The top of a toy drone's slide-in battery pack closes its case and hangs the 24 g pack in the aircraft. In mm from the case's front and rim: the case is 23.6 wide and 58.85 long with 1.05 walls; the aircraft's slot is 14.5 wide, in a plate 1.03 to 1.95 above the rim, with a deck at 3.3. Catch tongues on both sides, 22 to 39 back, are pinched in from 11.65 off centre and must stop before the cell at 10. A battery socket 6 wide sits in an open notch in the case's front wall, its top 2.25 below the rim, and the lid must keep it down. Two charging leads cross the case's rear wall just under the rim, at ±9.3. A tail tub runs on to 78 back, where it is 20 wide, held by 1.4 screws at 69.35 back, ±7.2, with seats for bosses 2.75 below the rim; a USB socket 7.5 wide, 5 long and 2.5 high stands on the rim's plane at the stern. There the lid shows between two prongs, 7.8 apart at 66 back and 11 at the stern. Make 200,000 a year.

I mould it in ABS, which welds well ultrasonically; a pointed ridge 0.5 mm wide and 0.3 mm high over the case's rim melts to make the joint. The melt just fills a groove in the rim, 0.5 mm wide and 0.15 mm deep. A flat bead of the groove's own size would only drop into it, with nothing to melt. Short ribs underneath locate the lid first.

The plate is 0.9 mm thick. Two rails stand on it, 14.1 mm across, so they have 0.2 mm a side in the slot. Their lips measure 16.8 mm across and rest on 1.15 mm of plate each side. The rails' front 3 mm taper, so the pack enters without careful aim. The lips need two slides in the mould.

Beside the catches the lid's edges are cut back to 10.3 mm from the centre, where they stop the tongues before the cell.

At the tail the lid rises in three hollow steps that fill the space between the prongs, with a 7.7 × 2.6 mm opening for the USB socket. Two bosses with 1.1 mm pilots take the tail's screws.

The part in CadQuery (millimetres):

```python
"""Battery lid, placed as in the aircraft: +y is forward and z up, with the case's front at y = 27.35 and its rim at z = 26.45."""

import math
import cadquery as cq

WALL, THIN_WALL = 1.05, 0.92
DRAFT = math.tan(math.radians(0.7))
SPLIT = 28.4  # top of the aircraft's slotted plate, under the rails' lips
PILOT_D = 1.1
BOSS_D = 3.0
SIDES = (1, -1)
STERN_Y = -50.7
NOTCH_Y = -38.4
NOTCH_W = (4.1, 6.1)
CHIN_W = 11.8
PACK_FRONT = 27.35
PACK_SEAM = -31.5
LID_Z = 26.45
LID_TOP = 27.35
WELD_BEAD = (0.5, 0.3)  # width and height of the lid's energy director
RAIL_X, RAIL_LIP, RAIL_Z, RAIL_Y = 7.05, 8.4, (SPLIT + 0.03, 29.4), (-36, 25)
RAIL_NOSE = 3
RAIL_LEAD = 0.55
GRIP_Y = (-9, 5)
GRIP_ROOT = -12
GRIP_SLIT = 0.6
GRIP_IN = (11, 11.65)
GRIP_STROKE = 1.3
STEPS = ((-42.7, 35.8), (-46.8, 33.8), (STERN_Y, 31.8))  # rear edge and top of each step
STERN_W = 10
TAIL_SCREWS, TAIL_SEAT = [(s * 7.2, -42) for s in SIDES], 22.7
CHARGE_LEAD_X = 9.3
CONTACT_Z = 22.3
USB = (7.5, 5, 2.5)


def turned(profile):
    """A profile of (r, z) revolved about z."""
    return cq.Workplane("XZ").polyline(profile).close().revolve(360, (0, 0), (0, 1))


def post(d, root, tip, draft=DRAFT):
    """A boss or core pin on the z axis, d across at its tip and thicker toward its root."""
    return turned([(0, root), (d / 2 + draft * abs(tip - root), root), (d / 2, tip), (0, tip)])


def brick(x, y, z):
    size = [abs(b - a) for a, b in (x, y, z)]
    return cq.Workplane().box(*size).translate((sum(x) / 2, sum(y) / 2, sum(z) / 2))


def both_sides(half):
    """An outline from its right half."""
    return [*half, *((-u, v) for u, v in reversed(half) if u)]


def across(outline, half):
    """A side view of (y, z) extruded to both sides of the centre plane."""
    return cq.Workplane("YZ").polyline(outline).close().extrude(half, both=True)


def pilot(mouth, floor):
    """A screw's pilot hole with its lead-in, going up from its mouth."""
    lean = DRAFT * (floor - mouth) / 2
    return turned([(0, mouth), (PILOT_D / 2 + 0.15, mouth), (PILOT_D / 2 + lean, mouth + 0.2), (PILOT_D / 2 - lean, floor), (0, floor)])


def weld_ridge():
    """The energy director as moulded: a pointed ridge along the case's rim, clear of the catches, the battery socket and the charging leads."""
    width, height = WELD_BEAD
    x, rear, front, gap = CHIN_W - WALL / 2, PACK_SEAM + WALL / 2, PACK_FRONT - WALL / 2, GRIP_SLIT + 0.3
    runs = [((1 - CHARGE_LEAD_X, rear), (CHARGE_LEAD_X - 1, rear))]
    for s in SIDES:
        runs += [((s * x, rear + gap), (s * x, GRIP_ROOT - gap)), ((s * x, GRIP_Y[1] + gap), (s * x, front - gap)), ((s * 3.5, front), (s * (x - gap), front))]
    ridges = []
    for start, end in runs:
        way = cq.Vector(*end) - cq.Vector(*start)
        plane = cq.Plane(origin=(*start, LID_Z), xDir=way.cross(cq.Vector(0, 0, 1)), normal=way)
        ridges.append(cq.Workplane(plane).polyline(both_sides([(width / 2, 0), (0, height)])).close().extrude(way.Length))
    return ridges


def tail_steps(inset=0.0):
    """The three steps that show between the canopy's prongs; with an inset, the room under them."""
    low = LID_Z - bool(inset)
    side, front = [(NOTCH_Y, low)], NOTCH_Y
    for y, z in STEPS:
        side += [(front, z - inset), (y + inset + 0.07, z - inset)]
        front = y + inset + 0.04
    side.append((STERN_Y + inset, low))
    sections = []
    for z, lean in ((low, 0), (STEPS[0][1] + 1, 0.14)):
        g = inset + lean
        outline = both_sides([(NOTCH_W[1] - 0.75 - g, STERN_Y - 0.5), (NOTCH_W[0] - 0.45 - g, NOTCH_Y - 0.45 - g)])
        section = cq.Sketch().polygon([*outline, outline[0]]).vertices(">Y").fillet(2.2 - g)
        sections.append(section.moved(cq.Location((0, 0, z))))
    return cq.Workplane().placeSketch(*sections).loft(ruled=True).intersect(across(side, 10))


def rail(side):
    """A lipped rail whose nose tapers from the side and from below."""
    def section(y, lead):
        web, lip = RAIL_X - lead, RAIL_X - 0.3 if lead else RAIL_LIP
        outline = [(RAIL_X - WALL, LID_TOP - 0.1), (web, LID_TOP - 0.1), (web, RAIL_Z[0] + lead), (lip, RAIL_Z[0] + lead), (lip, RAIL_Z[1]), (RAIL_X - WALL, RAIL_Z[1])]
        return cq.Wire.makePolygon([cq.Vector(side * x, y, z) for x, z in outline], close=True)
    sections = [section(RAIL_Y[0], 0), section(RAIL_Y[1] - RAIL_NOSE, 0), section(RAIL_Y[1], RAIL_LEAD)]
    return cq.Workplane(obj=cq.Solid.makeLoft(sections, True))


def usb_notch():
    return brick((-USB[0] / 2 - 0.1, USB[0] / 2 + 0.1), (STERN_Y - 1, STERN_Y + USB[1] + 0.2), (LID_Z - 1, LID_Z + USB[2] + 0.1))


def lid_body():
    outline = both_sides([(STERN_W, STERN_Y), (CHIN_W, PACK_SEAM), (CHIN_W, PACK_FRONT)])
    body = cq.Workplane("XY", origin=(0, 0, LID_Z)).polyline(outline).close().extrude(LID_TOP - LID_Z)
    reach = CHIN_W - GRIP_IN[1] + GRIP_STROKE + 0.05
    for s in SIDES:  # these edges stop the catches
        body = body.cut(brick((s * (CHIN_W - reach), s * (CHIN_W + reach)), (GRIP_ROOT, GRIP_Y[1] + GRIP_SLIT), (LID_Z - 1, LID_TOP + 1)))
    inner, front = CHIN_W - WALL - 0.1, PACK_FRONT - WALL - 0.1
    for s in SIDES:  # rails, the front edge's lead-in, and ribs that locate the lid in the case
        lead_in = across([(PACK_FRONT - 1.5, LID_TOP), (PACK_FRONT, LID_TOP - 0.4), (PACK_FRONT, LID_TOP)], 3)
        body = (
            body.union(rail(s))
            .cut(lead_in.translate((s * (RAIL_X + 3), 0, 0)))
            .union(brick((s * 4, s * inner), (front - WALL, front), (LID_Z - 0.8, LID_Z + 0.1)))
            .union(brick((s * (inner - THIN_WALL), s * inner), (-27, -22), (LID_Z - 0.7, LID_Z + 0.1)))
        )
    body = body.union(brick((-3, 3), (PACK_FRONT - WALL, PACK_FRONT - 0.05), (CONTACT_Z + 1.95, LID_Z + 0.1)))  # keeps the battery socket down
    body = body.union(brick((-8, 8), (PACK_SEAM - 2.2, PACK_SEAM - 1.2), (LID_Z - 0.8, LID_Z + 0.1)))
    body = body.union(tail_steps()).cut(tail_steps(THIN_WALL)).cut(usb_notch())
    for x, y in TAIL_SCREWS:
        body = body.union(post(BOSS_D - 0.1, LID_Z + 0.1, TAIL_SEAT + 1).translate((x, y, 0)))
        body = body.cut(pilot(TAIL_SEAT + 1, LID_TOP + 0.1).translate((x, y, 0)))
    return body


result = lid_body()
for ridge in weld_ridge():
    result = result.union(ridge)
```
